Five identical spacers hold the two side plates of a drone's folding leg apart. One of them has a second job: it runs in a curved slot in the fixed knee and ends the leg's swing.

- Plates: 2.66 mm thick, 44.5 mm apart inside.
- Each plate is held by an M4 × 10 screw from outside, through a 4.5 mm hole. The screws carry a thread-locking patch.
- The knee is forked there: two cheeks, each 6 mm thick and 26 mm apart, stand in the middle between the plates. Their slot is 8.2 mm wide, on a 25 mm radius about the fold's pivot.
- A separate lock pin carries the landing. The spacer stops only a swing by hand, taken as 50 N at the skid, 440 mm from the pivot.
- The spacer must not loosen or bend when the leg is thrown open.
- Mud and rain.
- Quantity: 6,000 a year.

Stopping the swing is the hard case: 50 N × 440 / 25 = 880 N on one spacer. Each of the knee's cheeks presses with half of that, 6.25 mm inside a plate, which bends it with 2.8 N m. An 8 mm bar sees about 60 MPa, even where its threads hollow it, well inside what 6061-T6 bears. The same 8 mm slides in the slot with 0.2 mm to spare, so all five can be alike. The plates' holes let a spacer shift 0.25 mm either way, though, and the slot leaves only 0.1 mm a side. So the stop's two screws stay slack until the leg is on the knee and its lock pin is in; then they are tightened.

I keep the middle solid and tap only the ends. Each M4 thread is 8.5 mm deep, since the screw has 7.3 mm left under the plate. The patch on the screw keeps it from working loose when the stop is struck.

Drawn bar already has the right diameter. It only needs facing to 44.5 mm, a 0.3 mm chamfer and a thread at each end, which suits 6,000 a year. Square ends matter, because the plates are clamped against them. Anodising protects it.

CAD program (CadQuery, mm):

```python
"""Leg spacer."""

import cadquery as cq

LEG_IN, SPACER_D, SPACER_THREAD = 44.5, 8, 8.5
PITCH = {4: 0.7}
CORE = {4: 3.3}


def tap(body, face, d, length):
    """The thread for a screw of that length, and the tap drill's run-out."""
    body = body.faces(face).workplane(origin=(0, 0, 0)).hole(d, length + 2 * PITCH[d])
    return body.faces(face).workplane(origin=(0, 0, 0)).hole(CORE[d], length + 4 * PITCH[d])


length = LEG_IN

post = cq.Workplane("XY").circle(SPACER_D / 2).extrude(length).faces("<Z or >Z").edges().chamfer(0.3)
for face in (">Z", "<Z"):
    post = tap(post, face, 4, SPACER_THREAD - 2 * PITCH[4])

result = post
```
